Ground crews open this lid before every flight to reach the batteries in a camera aircraft's nose. x runs aft from the nose tip, z up from the ground.

The opening starts at x 130, with corners of radius 11 in side view. Its flat wooden sill is at z 425. The next lid begins beyond a joint at x 440. The outside must continue the pod: crown at z 455 and half width at the sill about 72 at x 165; z 494 and 105 at x 430.

A foam strip, 4 thick when free, lies round the opening and across the joint. It seals when squeezed by about 30 %. M4 threads sit in the wood at x 164, y ±44 and x 424, y ±66.

Air pulls the lid up with about 30 N. It sees sun and showers. Yearly need: 30.

A double-curved shell with bosses and ribs inside, 30 times a year, suits sintered PA12, filled and painted. It needs no mould.

The wall is 2 mm. Three webs, 2 mm thick, stiffen the crown near both ends and in the middle. The edge stands 2.8 mm off the opening, which squeezes the 4 mm foam by 30 %. At the joint the lid gives up half of that gap.

Four 12 mm bosses reach down to the wood, so the screws clamp solid material and can't crush the foam further. Each screw head sits on a 5 mm floor at the bottom of a 9 mm well, below the outer surface. With 30 N over four M4 screws, strength decides nothing here. Stiffness between the screws does.

The model, in build123d:

```python
"""Nose hatch."""

import math
from bisect import bisect
from functools import cache
from itertools import accumulate
from types import SimpleNamespace as Sizes
from build123d import *

ADD, CUT, KEEP = Mode.ADD, Mode.SUBTRACT, Mode.INTERSECT
LEFT, RIGHT = -1, 1
SIDES = (LEFT, RIGHT)
CLEAR = {2.2: 2.5, 2.5: 2.9, 2.9: 3.4, 3: 3.4, 4: 4.5, 5: 5.5, 6: 6.6}  # clearance holes
POD = [(0, 4, 331, 339, 2, 2), (4, 16, 318, 353, 2, 2), (15, 32, 303, 370, 2, 2), (45, 55, 285, 399, 2.2, 2.1),
       (100, 78, 271, 431, 2.5, 2.2), (165, 93, 264, 455, 2.8, 2.3), (220, 101, 261, 470, 3, 2.4),
       (320, 108, 259, 486, 3.5, 2.5), (430, 110, 258, 494, 4, 2.6), (560, 110, 258, 497, 4.5, 2.8),
       (750, 110, 258, 494, 5, 3.5), (900, 109, 260, 487, 5.5, 4.5), (1050, 106, 264, 477, 6, 5.5),
       (1166, 102, 268, 470, 6, 6), (1230, 100, 270, 466, 6, 6)]
POD_LENGTH = 1166
POD_WALL = 2.5
POD_DRAFT = 0.035
TRIM_RADIUS = 11
HATCH_SILL, HATCH_ENDS, HATCH_JOINT, HATCH_WALL, HATCH_FLOOR = 425, (130, 720), 440, 2, 5
HATCH_GAP = 2.8
SADDLE_Z, SADDLE_ENDS, WING_BACK = 454, (771, 1150), 1054.5
HATCHES = {"Nose": Sizes(opening=(*HATCH_ENDS, HATCH_SILL), joints=(0, HATCH_JOINT), screws=[(164, 44), (424, 66)]),
           "Avionics": Sizes(opening=(*HATCH_ENDS, HATCH_SILL), joints=(HATCH_JOINT, POD_LENGTH), screws=[(456, 66), (696, 70)]),
           "Rear": Sizes(opening=(*SADDLE_ENDS, SADDLE_Z), joints=(WING_BACK, POD_LENGTH), screws=[(1072, 81), (1130, 81)])}
Z = Vector(0, 0, 1)


def block(x0, x1, y0, y1, z0, z1, mode=ADD, on=Location()):
    with Locations(on * Pos((x0 + x1) / 2, (y0 + y1) / 2, (z0 + z1) / 2)):
        Box(abs(x1 - x0), abs(y1 - y0), abs(z1 - z0), mode=mode)


def boss(d, start, way, long, mode=ADD, on=Location()):
    with Locations(on * at(start, way)):
        Cylinder(d / 2, long, align=(Align.CENTER, Align.CENTER, Align.MIN), mode=mode)


def bore(d, start, way, deep, on=Location()):
    boss(d, start, way, deep, CUT, on)


def pad(corners, plane, amount, radius=0, mode=ADD):
    """A polygon, with rounded corners if asked, extruded from a plane."""
    with BuildSketch(plane) as outline:
        with BuildLine():
            Polyline(*corners, close=True)
        make_face()
        if radius:
            fillet(outline.vertices(), radius)
    extrude(outline.sketch, amount, dir=plane.z_dir, mode=mode)


def oblong(x, y, w, h):
    return [(x - w / 2, y - h / 2), (x + w / 2, y - h / 2), (x + w / 2, y + h / 2), (x - w / 2, y + h / 2)]


def at(origin, z=Z, x=None):
    return Location(Plane(origin=origin, x_dir=x, z_dir=z))


def pod_rows(wall, count=30):
    """Sections on curves through the POD rows, closer together at the nose, set in by wall."""
    steps = [math.hypot(b[0] - a[0], b[1] - a[1]) for a, b in zip(POD, POD[1:])]
    rates = [[(v - u) / h for u, v in zip(a, b)] for a, b, h in zip(POD, POD[1:], steps)]
    slopes = [rates[0], *([2 * p * q / (p + q) if p * q > 0 else 0 for p, q in zip(a, b)] for a, b in zip(rates, rates[1:])), rates[-1]]
    run = [0, *accumulate(steps)]

    def row(s):
        k = max(0, min(bisect(run, s) - 1, len(steps) - 1))
        h, t = steps[k], (s - run[k]) / steps[k]
        return [(1 + 2 * t) * (1 - t) ** 2 * a + t * (1 - t) ** 2 * h * p + t * t * (3 - 2 * t) * b + t * t * (t - 1) * h * q
                for a, b, p, q in zip(POD[k], POD[k + 1], slopes[k], slopes[k + 1])]

    for i in range(count):
        s = run[-1] * (i / (count - 1)) ** 1.6
        here, a, b = row(s), row(s - 0.5), row(s + 0.5)
        flare = [way * (b[j] - a[j]) / (b[0] - a[0]) for j, way in ((1, 1), (2, -1), (3, 1))]
        back = wall * math.sin(math.atan(flare[0]))
        inset = [wall * math.hypot(1, m) - m * back for m in flare]
        yield here[0] + back, here[1] - inset[0], here[2] + inset[1], here[3] - inset[2], here[4], here[5]


def flank(x, half, belly, top, full_below, full_above, side, spans=14):
    """One side of a section, from the belly's seam to the top's."""
    fine = []
    for k in range(401):
        turn, power = k * math.pi / 400, 2 / (full_below if k < 200 else full_above)
        out = half * math.sin(turn) ** power if 0 < k < 400 else 0
        drop = ((top - belly) / 2 - POD_DRAFT * out) * math.copysign(abs(math.cos(turn)) ** power, math.cos(turn))
        fine.append(Vector(x, side * out, (belly + top) / 2 - drop))
    run = [0, *accumulate((b - a).length for a, b in zip(fine, fine[1:]))]
    spots = [(bisect(run, s) - 1, s) for s in (run[-1] * k / spans for k in range(1, spans))]
    points = [fine[0], *(fine[i] + (fine[i + 1] - fine[i]) * ((s - run[i]) / (run[i + 1] - run[i])) for i, s in spots), fine[-1]]
    ways = [Vector(0, way * side, POD_DRAFT).normalized() * run[-1] / spans for way in (1, -1)]
    return Edge.make_spline(points, ways, parameters=list(range(spans + 1)), scale=False)


@cache
def pod(wall=0):
    return Solid.make_loft([Wire([flank(*row, side) for side in SIDES]) for row in pod_rows(wall)])


def pod_wall(start, way, wall=POD_WALL):
    """Where a ray from inside meets the pod, and the outward normal there."""
    return max(pod(wall).find_intersection_points(Axis(start, way)), key=lambda hit: (hit[0] - Vector(start)).dot(way))


def notch(x0, x1, sill, way=1, inset=0):
    """Corners of an opening as seen from the side, open upward or downward."""
    return oblong((x0 + x1) / 2, sill + way * (50 + inset), x1 - x0 - 2 * inset, 100)


def hatch_screws(*names):
    return [(x, side * y) for name in names for x, y in HATCHES[name].screws for side in SIDES]


name = "Nose"

start, end, sill = opening = HATCHES[name].opening
front, back = HATCHES[name].joints
x0, x1 = max(start, front), min(end, back)
with BuildPart() as room:
    add(pod(HATCH_WALL))
    for x, y in hatch_screws(name):
        bore(13, (x, y, sill - 5), Z, 100)
    for x in (x0 + 6, (x0 + x1) / 2, x1 - 6):  # stiffening webs under the crown
        block(x - 1, x + 1, -120, 120, pod_wall((x, 1, 380), Z)[0].Z - 9, 520, CUT)
with BuildPart() as lid:
    add(pod())
    add(room.part, mode=CUT)
    pad(notch(*opening, inset=HATCH_GAP), Plane.XZ.offset(-150), 300, TRIM_RADIUS - HATCH_GAP, KEEP)
    block(front + HATCH_GAP / 2, back - HATCH_GAP / 2, -150, 150, 0, 600, KEEP)
    for x, y in hatch_screws(name):
        boss(12, (x, y, sill), Z, HATCH_GAP + 1)
        bore(9, (x, y, sill + HATCH_FLOOR), Z, 100)
        bore(CLEAR[4], (x, y, sill), Z, HATCH_FLOOR)

result = lid.part
```
